Until the robot's harness is plugged in, the two connectors of a servo motor need their threads and contacts covered against knocks, paint and dirt. Each connector ends in a round snout with an M23 x 1 outside thread, free for 19.2 mm back from its end face, where a small rib begins; the contacts stay behind that end face. The cover is pushed on and pulled off by hand without tools, must not fall off in transport, and is needed 40,000 times a year.

A cap that must stretch over a thread, hold and come off again wants a soft material, so it is moulded in TPE. One shape serves both connectors.

Only the innermost 5 mm grips. There the bore is 22.5 mm, 0.5 less than the thread. Beyond that it opens from 23.1 to 24.3 mm at the mouth, so the cap starts easily and drags only at the end of the push. A tight bore over the full depth would be hard to pull off.

The inside is 18.2 mm deep and stops 1 mm short of the rib. With a 1.8 mm end wall the cap is 20 mm long. The side wall is about 2 mm thick, with taper inside and out for the mould. A bead at the mouth, 28.5 mm across against 27.5 for the body, stiffens the rim and gives fingers an edge to pull.

CAD program (FreeCAD, mm):

```python
"""Connector cap. Origin on the inside of its end. A short land at the bottom grips the M23 thread."""

import FreeCAD as App
import Part
from FreeCAD import Vector
from math import radians, tan

SNOUT_D = 23
CAP_D, CAP_L, CAP_WALL, CAP_GRIP = 27.5, 20, 1.8, 0.5
CAP_BEAD_D, CAP_BEAD_L = 28.5, 1.5


def lean(length, angle):
    """What a draft takes over a length."""
    return length * tan(radians(angle))


def half_section(*corners):
    """(radius, z) corners, to be revolved about Z."""
    points = [Vector(u, 0, v) for u, v in corners]
    return Part.Face(Part.makePolygon(points + points[:1]))


def circles_at(shape, z):
    """The circular edges at a height."""
    return [e for e in shape.Edges if isinstance(e.Curve, Part.Circle) and abs(e.Curve.Center.z - z) < 1e-6]


r, grip, mouth = CAP_D / 2, (SNOUT_D - CAP_GRIP) / 2, CAP_L - CAP_WALL
cap = half_section((0, -CAP_WALL), (r - lean(CAP_L, 0.6), -CAP_WALL), (r, mouth - CAP_BEAD_L - 0.5), (CAP_BEAD_D / 2 - 0.03, mouth - CAP_BEAD_L), (CAP_BEAD_D / 2, mouth),
                   (grip + 0.9, mouth), (grip + 0.6, mouth - 1), (grip + 0.3, 6), (grip, 5), (grip, 0), (0, 0)).revolve(Vector(0, 0, 0), Vector(0, 0, 1), 360)
cap = cap.makeFillet(1.3, circles_at(cap, -CAP_WALL))
cap = cap.makeFillet(0.5, circles_at(cap, 0))

result = cap
Part.show(result)
```
